- Needed: 3,000 a year, one per pump, to close the front of a laboratory vacuum pump, let its cooling air out and hold its 220 V switch.
- Datum: shaft axis, on the housing's end face. That face reaches 56 mm to each side, 64 mm up and 84 mm down.
- Screws: M4, at 48.5 mm either side, 56.5 mm up and 67 mm down; removed with an ordinary screwdriver.
- Fan: 72 mm across, turning on the axis and standing 5 mm out of the housing. No finger may reach it.
- Switch: snap-in body 22 mm wide and 19 mm high, centred 63 mm below the axis, with a 24.5 × 21 mm bezel. Its catches, 8 mm wide, above and below, grip a 2 mm panel and the lip of a silicone boot, which lies under the bezel. The boot is 28 × 24.5 mm and stands 7.8 mm off the panel. The switch is pressed with up to 10 N.
- Room: the pump is to be 262 mm long and its housing is 224 mm, which leaves 38 mm for both ends together. The rear cover with its mains inlet takes 18.3 mm, so 19.7 mm is left outward from this end face, switch and boot included.
- Surroundings: 5 to 40 °C, wiped with 70% ethanol.

The cover surrounds a mains switch, so I use a flame-retardant PC-ABS. Its resistance to ethanol wiping is still to be tested. With 3,000 a year, an injection mould can form grille, screw seats and switch opening in one shot. The outside and the slots have 2° of draft, and the general wall is 2.5 mm.

The outline stays 0.3 mm inside the housing's edge all round. The face is bowed and 15.5 mm deep at the middle, where the grille clears the fan by 5 mm. Toward the fan's left and right edges the bow brings this down to about 2 mm, the least gap.

The grille slots are 5 mm high and narrow to about 4.7 mm, too low for a finger. Three uprights, 28 mm apart, tie the slats together. A collar behind them leads the air out.

Below the grille a flat pad seats the bezel, with the boot's lip under it, round a 22.2 × 19.2 mm opening, with a 2 mm wall where the catches grip. On a pad just proud of the face, 15.7 mm out, the boot would reach 15.7 + 7.8 = 23.5 mm, which is 3.8 mm too far. So the pad is sunk 4 mm deeper, to 11.7 mm, in a recess of 29 × 25.5 mm that clears the boot by 0.5 mm all round. The boot then ends at 11.7 + 7.8 = 19.5 mm, within the 19.7 mm left. Counterbores of 9.5 mm sink the screw heads.

The model, in build123d:

```python
"""Front cover."""

from math import radians, tan
from build123d import *

WIDTH = 112
HEIGHT = 148
CORNER = 5
BOTTOM = -84
TOP = BOTTOM + HEIGHT
GROOVES = 12
GROOVE_W = 5
RIB_PITCH = 8
BAND_MID = 2
GROOVE_AT = [BAND_MID + (i - (GROOVES - 1) / 2) * RIB_PITCH for i in range(GROOVES)]
BAND_H = (GROOVES - 1) * RIB_PITCH + GROOVE_W
SCREW_X, SCREW_UP, SCREW_DOWN = 48.5, 56.5, -67
COVER_SCREWS = [(s * SCREW_X, y) for s in (-1, 1) for y in (SCREW_UP, SCREW_DOWN)]
COVER_DEPTH, COVER_BOW, COVER_EDGE, COVER_WALL, COVER_INSET = 15.5, 190, 3.5, 2.5, 0.3
RECESS, GRILLE_D, GRILLE_LOW, GRILLE_HIGH, UPRIGHT_W, UPRIGHT_PITCH = 3, 95, -37, 45, 3, 28
SHROUD_T = 1.2
SHROUD_END = 0.5
SHROUD_LOW = -39
COUNTERBORE_D, COUNTERBORE_EDGE, SCREW_SEAT = 9.5, 0.6, 3.5
PANEL_Y, PANEL_FACE = -63, COVER_DEPTH - 3.8  # sunk, so that the switch's boot keeps within the pump's length
PAD = (29, 25.5)  # the recess's floor, which clears the boot of 28 x 24.5
PANEL_T, CATCH_W = 2, 8  # the wall that the switch's catches grip, and the catches' width
SWITCH_CUTOUT = (22.2, 19.2)  # snap-in rocker switch, 22 x 19
UP, DOWN = (Align.CENTER, Align.CENTER, Align.MIN), (Align.CENTER, Align.CENTER, Align.MAX)


def bowed(points, angle=50):
    """A section of (depth under the cover's face, height) swept along the bow."""
    centre = COVER_DEPTH - COVER_BOW
    with BuildPart() as body:
        with BuildSketch(Plane.ZY):
            Polygon(*[(COVER_DEPTH - d, y) for d, y in points], align=None)
        revolve(axis=Axis((0, 0, centre), (0, 1, 0)), revolution_arc=angle)
    return body.part.rotate(Axis((0, 0, centre), (0, 1, 0)), -angle / 2)


def shroud(grille):
    """The collar behind the grille, flat at the bottom, that leads the air."""
    with BuildPart() as collar:
        for wall, taper, mode in ((SHROUD_T, -1, Mode.ADD), (0, 1, Mode.SUBTRACT)):
            with BuildSketch(Plane.XY.offset(SHROUD_END)):
                Circle(grille / 2 + wall)
                with Locations((0, SHROUD_LOW - wall)):
                    Rectangle(WIDTH, HEIGHT, align=(Align.CENTER, Align.MIN), mode=Mode.INTERSECT)
            extrude(amount=COVER_DEPTH, taper=taper, mode=mode)
    return collar.part


def cover_room(cutout, grille):
    """The hollow of a cover, which reaches a little into each slat, less its screw bosses, shroud and sunk pad."""
    inset, band, back, blend = COVER_INSET + COVER_WALL, BAND_H / 2 + COVER_WALL, RECESS + COVER_WALL, 1.5
    top, low = TOP - inset + 0.1, BOTTOM + inset - 0.1
    slats = [(back - d, y - RIB_PITCH / 2 + dy) for y in GROOVE_AT[:0:-1] for d, dy in ((0, 1.2), (0.6, 0), (0, -1.2))]
    with BuildPart() as room:
        with BuildSketch():
            with Locations((0, BOTTOM + HEIGHT / 2)):
                RectangleRounded(WIDTH - 2 * inset, HEIGHT - 2 * inset, CORNER - inset + 1)
        extrude(amount=COVER_DEPTH, taper=2)
        add(bowed([(20, top), (COVER_WALL + blend, top), (COVER_WALL, top - blend),
                   (COVER_WALL, BAND_MID + band + 0.5), (back, BAND_MID + band - 1.5), *slats, (back, BAND_MID - band + 1.5), (COVER_WALL, BAND_MID - band - 0.5),
                   (COVER_WALL, low + blend), (COVER_WALL + blend, low), (20, low)]), mode=Mode.INTERSECT)
        with Locations(COVER_SCREWS):
            Cone(COUNTERBORE_D / 2 + 1.5, COUNTERBORE_D / 2 + 2, COVER_DEPTH, align=UP, mode=Mode.SUBTRACT)
        add(shroud(grille), mode=Mode.SUBTRACT)
        with BuildSketch(Plane.XY.offset(PANEL_FACE - COVER_WALL)):  # floor and sides of the pad's recess
            with Locations((0, PANEL_Y)):
                RectangleRounded(PAD[0] + 2 * PANEL_T, PAD[1] + 2 * PANEL_T, 3 + PANEL_T)
        extrude(amount=COVER_DEPTH - PANEL_FACE + COVER_WALL, taper=-2, mode=Mode.SUBTRACT)
        with BuildSketch(Plane.XY.offset(PANEL_FACE - PANEL_T)):
            with Locations((0, PANEL_Y)):
                RectangleRounded(CATCH_W + 3, cutout[1] + 2.4, 1)
        extrude(amount=-5, taper=-3)
    return room.part


def grille_gaps(grille):
    """Grooves across the face, which go right through inside the round grille, between its three uprights."""
    half, deep, lean = GROOVE_W / 2, RECESS + COVER_WALL + 1, tan(radians(2))
    with BuildPart() as solid:
        add(bowed([(RECESS, -HEIGHT), (RECESS, HEIGHT), (20, HEIGHT), (20, -HEIGHT)]))
        with BuildPart(mode=Mode.SUBTRACT):
            Cone(grille / 2 - COVER_DEPTH * lean, grille / 2, COVER_DEPTH, align=UP)
            with BuildSketch(Plane.XZ):
                with GridLocations(UPRIGHT_PITCH, 0, 3, 1):
                    Trapezoid(UPRIGHT_W + 2 * (COVER_DEPTH - RECESS) * lean, COVER_DEPTH, 88, align=(Align.CENTER, Align.MIN))
            extrude(amount=HEIGHT, both=True, mode=Mode.SUBTRACT)
            with BuildSketch(Plane.YZ):
                Polygon((GRILLE_LOW, 0), (GRILLE_HIGH, 0), (GRILLE_HIGH + COVER_DEPTH * lean, COVER_DEPTH), (GRILLE_LOW, COVER_DEPTH), align=None)
            extrude(amount=WIDTH, both=True, mode=Mode.INTERSECT)
    side = [(-0.2, half + 0.7), (0.5, half), (deep, half - (deep - 0.5) * lean)]
    with BuildPart() as gaps:
        with Locations([(0, y) for y in GROOVE_AT]):
            add(bowed(side + [(d, -y) for d, y in reversed(side)], 40))
        add(solid.part, mode=Mode.SUBTRACT)
    return gaps.part


def cover_outside(cutout, grille):
    with BuildPart() as shell:
        with BuildSketch():
            with Locations((0, BOTTOM + HEIGHT / 2)):
                RectangleRounded(WIDTH - 2 * COVER_INSET, HEIGHT - 2 * COVER_INSET, CORNER)
        extrude(amount=COVER_DEPTH + 1, taper=2)
        add(bowed([(0, -HEIGHT), (0, HEIGHT), (20, HEIGHT), (20, -HEIGHT)]), mode=Mode.INTERSECT)
        fillet(shell.faces().sort_by(Axis.Z)[-1].edges(), COVER_EDGE)
        with Locations([(x, y, SCREW_SEAT) for x, y in COVER_SCREWS]):
            Cone(COUNTERBORE_D / 2 - 0.2, COUNTERBORE_D / 2 + 0.2, COVER_DEPTH - SCREW_SEAT, align=UP, mode=Mode.SUBTRACT)
        fillet(shell.edges(Select.NEW), COUNTERBORE_EDGE)
        with Locations([(x, y, SCREW_SEAT) for x, y in COVER_SCREWS]):
            Hole(2.4, SCREW_SEAT)
        add(grille_gaps(grille), mode=Mode.SUBTRACT)
        with BuildSketch(Plane.XY.offset(PANEL_FACE)):  # a flat seat for the bezel, sunk into the face
            with Locations((0, PANEL_Y)):
                RectangleRounded(*PAD, 3)
        extrude(amount=COVER_DEPTH - PANEL_FACE + 1, taper=-2, mode=Mode.SUBTRACT)
        with Locations((0, PANEL_Y, PANEL_FACE)):
            Box(*cutout, 6, align=DOWN, mode=Mode.SUBTRACT)
    return shell.part


result = cover_outside(SWITCH_CUTOUT, GRILLE_D) - cover_room(SWITCH_CUTOUT, GRILLE_D)
```
